Please design the axle that takes a gearmotor's torque to a track sprocket. Measure along it from the sprocket's mid-plane.

The sprocket has an 18.1 mm bore from −16 to +16, with a 6 mm hole right across at 0. Two 6002 bearings (15 × 32 × 9) have their inner rings at 70 to 79 on either side. Inboard, a loose sleeve of 15.5 mm bore fills 79 to 123. Then comes the gearmotor's hollow shaft, 123 to 186, bore 14 mm, with a keyway for a 5 × 5 × 40 key. The rings, the sleeve and the hollow shaft must be held endwise.

Torque is 15 Nm, 30 at peak, in both directions at 125 rpm. At peak the track also pulls sideways on the sprocket with about 400 N, on top of its tension. The gearmotor hangs on the axle, and its torque arm leans on the frame 79 mm from the axis, so at peak it pushes the axle sideways with about 380 N, at 122 on the inboard side. It gets rained and sprayed on. We need 300 a year.

In torsion, the hollow shaft's 14 mm bore sets the weakest place. At 30 Nm a full 14 mm section sees 56 MPa in shear. Counting only the 11 mm core left beside the keyseat, it is still under 115 MPa. Stainless 303 yields in shear at about 118 MPa, so the peak just fits even by that cautious count. It also resists the spray and turns well.

The middle is 18 mm thick, so the bearings seat against shoulders at ±70. A 6 mm cross hole at the centre takes the sprocket's pin. There the 400 N pull bends the axle with 15 Nm, and the torque arm's push adds up to 9 Nm. Together that is about 97 MPa. The peak torque runs up to the pin too and adds 37 MPa of shear, so it counts as about 116 MPa, which still leaves room for the track's tension, as 303 yields at about 205 MPa. Between bearing and motor the shaft drops to 14.8 mm, so the bearing slides over it freely. Beside the bearing the torque arm's push bends it with 16 Nm, 50 MPa; with 47 MPa of shear from the peak torque, that counts as 96 MPa, under half the yield.

The outer end stops 0.3 mm short of its bearing's face, and the motor end 0.5 mm short of the hollow shaft. A washer under an M6 end screw therefore clamps the rings and not the axle. Both ends are tapped 17 mm deep. The keyseat is 40 mm long and 4.98 mm wide, so the key stays put during assembly. At 264 mm long, the bar needs the tailstock while it is turned.

The model, in build123d:

```python
"""Drive axle. The origin is at the sprocket's mid-plane; the motor end points to -z."""

from functools import cache
from math import hypot
from build123d import *

SHEET = 2
PITCH = {3: 0.5, 4: 0.7, 5: 0.8, 6: 1, 8: 1.25, 9.73: 0.907, 13.16: 1.337, 16.66: 1.337}
TAP_DRILL = {3: 2.5, 4: 3.3, 5: 4.2, 6: 5, 8: 6.8, 9.73: 8.8, 13.16: 11.8, 16.66: 15.5}
DRIVE_KEY_W = 5
DRIVE_KEY_L = 40
DRIVE_KEY_TOP = 9
TRACK_X, PLATE_GAP = 280, 110
AXLE_D = 18
JOURNAL_D = 15
BEARING_W = 9
WHEEL_PIN = 6
FLANGE_H = 22
PLATE_OUT = PLATE_GAP / 2 + SHEET
BEARING_OUT = PLATE_OUT + FLANGE_H
DRIVE_X = 156
HOLLOW_D = 14
HOLLOW_L = 63
HOLLOW_OUT = 1


def chamfered(points):
    """Corners (r, z) of a turned section; a third number breaks that corner by so much."""
    out = []
    for k, (r, z, *size) in enumerate(points):
        if not size:
            out.append((r, z))
            continue
        for other in (points[k - 1], points[(k + 1) % len(points)]):
            part = size[0] / hypot(other[0] - r, other[1] - z)
            out.append((r + (other[0] - r) * part, z + (other[1] - z) * part))
    return out


def half_section(points, plane=Plane.XZ):
    with BuildSketch(plane) as section:
        Polygon(*chamfered(points))
    return section.sketch


def tapped(d, depth, face, way=-1):
    """Section of a blind tapped hole, from its mouth to the drill's point."""
    core, floor = TAP_DRILL[d] / 2, face + way * (depth + 2 * PITCH[d])
    return [(d / 2, face, 0.4), (d / 2, face + way * depth), (core, face + way * depth), (core, floor), (0, floor + way * 0.6 * core)]


AXLE_R, JOURNAL_R = AXLE_D / 2, JOURNAL_D / 2
AXLE_END = BEARING_OUT - 0.3  # short of the bearing's face, so that the washer clamps the ring
LIVE_END = [(AXLE_R, BEARING_OUT - BEARING_W, 0.3), (JOURNAL_R, BEARING_OUT - BEARING_W), (JOURNAL_R, AXLE_END, 0.5), *tapped(6, 17, AXLE_END)]
DRIVE_SLEEVE_L = TRACK_X - BEARING_OUT - DRIVE_X - HOLLOW_OUT
STUB_R, STUB_FROM = HOLLOW_D / 2 - 0.01, 0.5 - BEARING_OUT - DRIVE_SLEEVE_L  # the end screw clamps hollow shaft, sleeve and bearing
STUB_END, KEY_AT = STUB_FROM - HOLLOW_L, STUB_FROM - 2 - DRIVE_KEY_L / 2
DRIVE_AXLE = LIVE_END + [
    *reversed(tapped(6, 17, STUB_END, 1)), (STUB_R, STUB_END, 0.5), (STUB_R, STUB_FROM), (JOURNAL_R - 0.1, STUB_FROM), (JOURNAL_R - 0.1, -BEARING_OUT - 1),
    (JOURNAL_R, -BEARING_OUT), (JOURNAL_R, BEARING_W - BEARING_OUT), (AXLE_R, BEARING_W - BEARING_OUT, 0.3)]
KEYSEAT_W = DRIVE_KEY_W - 0.02  # P9


@cache
def make_drive_axle():
    with BuildPart() as axle:
        revolve(half_section(DRIVE_AXLE), Axis.Z)
        with Locations(Plane.YZ):
            Hole(WHEEL_PIN / 2)
        with BuildSketch(Plane.YZ.offset(DRIVE_KEY_TOP - DRIVE_KEY_W)):
            with Locations((0, KEY_AT)):
                SlotOverall(DRIVE_KEY_L, KEYSEAT_W, rotation=90)
        extrude(amount=DRIVE_KEY_W, mode=Mode.SUBTRACT)
    return axle.part


result = make_drive_axle()
```
